A robot's elbow housing is open at the back, for fitting a motor and a loop of wires. It needs a lid that turns with it between the two cheeks of the upper arm.

Datum: the elbow's joint axis. The housing's sealing face is a plane 52 mm behind it, leaning 10° forward; y runs along the axis, z up the face.

- Four M4 threads at y = ±46 mm, z = -57 and 53 mm.
- Gasket's opening: y = ±49 mm, z from -51 to 48 mm.
- The wire loop comes up to 8 mm out of the face, in the upper half.
- Gasket: 0.8 mm when tightened.
- Cheeks: 68 mm to either side of the middle. The arm's floor passes 100 mm from the axis.
- The outside continues the housing's rounded back.
- Touchable by people, IP67.
- Wanted: 400 each year.

Because this lid finishes the housing's rounded back, it is sand cast in A356 and painted. It is cast on its side against a core; then the rim is faced and the holes are drilled.

The back rises to a soft ridge about 19 mm behind the rim. The hollow follows it with a 4.5 mm wall, which leaves the wire loop free. The hollow is 94 mm wide and 97 mm high at most, a little smaller than the gasket's opening, so a broad rim is left for the gasket.

At top and bottom the curved back runs out toward the sealing face at a flat angle. I cut the lid off at z = -64 and 60 mm, to keep it from thinning to a knife edge. Its corners then pass about 85 mm from the joint axis, well inside the 100 mm.

The top can't reach higher. At z = 63 mm the edge would be 1.6 mm thick at the middle, but the back draws in toward the sides: 0.6 mm would be left at the screws, and nothing about 51 mm from the middle. At z = 60 mm the edge is 2.9 mm thick at the middle and 1.8 mm at the screws. The cut can't go lower: the housing's own opening reaches up to z = 57 mm, and the gasket needs the 3 mm of rim above it. I ask the gasket's designer to end it at z = 60 mm too, with its corners still rounded by 10 mm.

Even so, the top and bottom edges would run out to nothing about 53 mm from the middle. All four corners are therefore bevelled at 45°, from 50.5 mm outward, where at least 1.4 mm is left. They still cover the gasket's corners. At the corners and sides, the faced rim's outer edge is then filed round by 0.5 mm before painting, which the model leaves out. Along the top and bottom it is only deburred, so that the gasket keeps the full width of the rim there.

The M4 x 10 screws stand above and below the hollow in notches open to the sides, with 3.2 mm of metal under their heads.

CAD program (CadQuery, mm):

```python
"""Elbow cover."""

import cadquery as cq

RUN_GAP = 1  # between two links
WALL = 4.5  # housings
DRAFT = 1.2
GASKET = 0.8
ARM_GAP = 68
ELBOW_Y, ELBOW_NOSE, ELBOW_SEAM, ELBOW_TILT = 57, 92, -52, 10
ELBOW_SIDE = [(ELBOW_NOSE, 85, 0), (-34, 85, 24), (-73, 24, 75), (-67, -58, 10), (38, -58, 46), (63, -16, 12), (ELBOW_NOSE, -16, 0)]  # x, z, corner radius
CLEARANCE = 4.5  # M4

SCREW_Y, SCREW_Z = 46, (-57, 53)
SCREW_SEAT = ELBOW_SEAM - 4
NOTCH_WIDTH, NOTCH_TOP = 10, ELBOW_SEAM - 12
ELBOW_COVER_Z = (-64, 60)  # cut back from knife edges
ELBOW_COVER_BEVEL = 50.5  # from the middle to where the corners' bevels begin
FAR = 600


def both(half):
    return -half, half


def rounded(corners):
    """A closed outline through (u, v, corner radius)."""
    points = [(u, v) for u, v, r in corners]
    outline = cq.Sketch().polygon([*points, points[0]])
    for u, v, r in corners:
        if r:
            outline = outline.reset().vertices(cq.selectors.NearestToPointSelector((u, v, 0))).fillet(r)
    return outline.reset()


def window(u, v, r=0):
    return rounded([(u[0], v[0], r), (u[1], v[0], r), (u[1], v[1], r), (u[0], v[1], r)])


def across(x):
    """The sketch plane (z, y) across x, facing the back."""
    return cq.Workplane("ZY", origin=(x, 0, 0))


def elbow_skin(inset=0):
    """The back of the elbow, in the lid's own frame: its whole sealing face leans forward."""
    side = rounded([(x + 12 * (x == ELBOW_NOSE), z, r) for x, z, r in ELBOW_SIDE])
    if inset:
        side = cq.Sketch().face(side.wires().val().offset2D(-inset)[0])
    skin = (
        cq.Workplane("XZ")
        .placeSketch(side)
        .extrude(ELBOW_Y - inset, taper=DRAFT)
        .faces("<Y")
        .edges()
        .filter(lambda e: e.Center().x < ELBOW_NOSE + 2)
        .fillet(8 - inset)
    )
    if not inset:  # the boss toward each cheek
        foot_y = ELBOW_Y - 10
        foot = rounded([(-66, -55, 47), (66, -55, 65), (66, 82, 47), (-66, 82, 74)])
        top = window((-54, 55), (-52, 62), 45)
        boss = (
            cq.Workplane("XZ", origin=(0, -foot_y, 0))
            .placeSketch(foot, top.moved(cq.Location((0, 0, ARM_GAP - RUN_GAP - foot_y))))
            .loft(ruled=True)
        )
        skin = skin.union(boss)
    return skin.mirror("XZ", union=True).rotate((0, 0, 0), (0, 1, 0), -ELBOW_TILT)


def elbow_cover_room():
    opening = (
        across(ELBOW_SEAM + 3)
        .placeSketch(window((-50, 47), both(47), 14))
        .extrude(ELBOW_SEAM + 3 + 80, taper=3)
    )
    return elbow_skin(WALL).intersect(opening)


def elbow_cover_outline():
    """Its corners are bevelled at 45 degrees, before the edge runs out to nothing."""
    (low, high), y = ELBOW_COVER_Z, ELBOW_COVER_BEVEL
    middle, tip = (low + high) / 2, y + (high - low) / 2  # the bevels would meet far outside the lid
    return [(low, -y), (low, y), (middle, tip), (high, y), (high, -y), (middle, -tip)]


lid = across(ELBOW_SEAM - GASKET).polyline(elbow_cover_outline()).close().extrude(FAR)

# The seats of the cover's screws, each open toward the edge
notches = (
    across(SCREW_SEAT)
    .pushPoints([(z, y) for y in both(SCREW_Y + NOTCH_WIDTH) for z in SCREW_Z])
    .slot2D(3 * NOTCH_WIDTH, NOTCH_WIDTH, 90)
    .extrude(SCREW_SEAT - NOTCH_TOP + 1)
)
holes = (
    across(ELBOW_SEAM)
    .pushPoints([(z, y) for y in both(SCREW_Y) for z in SCREW_Z])
    .circle(CLEARANCE / 2)
    .extrude(ELBOW_SEAM - NOTCH_TOP)
)

result = elbow_skin().intersect(lid).cut(elbow_cover_room()).cut(notches).cut(holes)
```
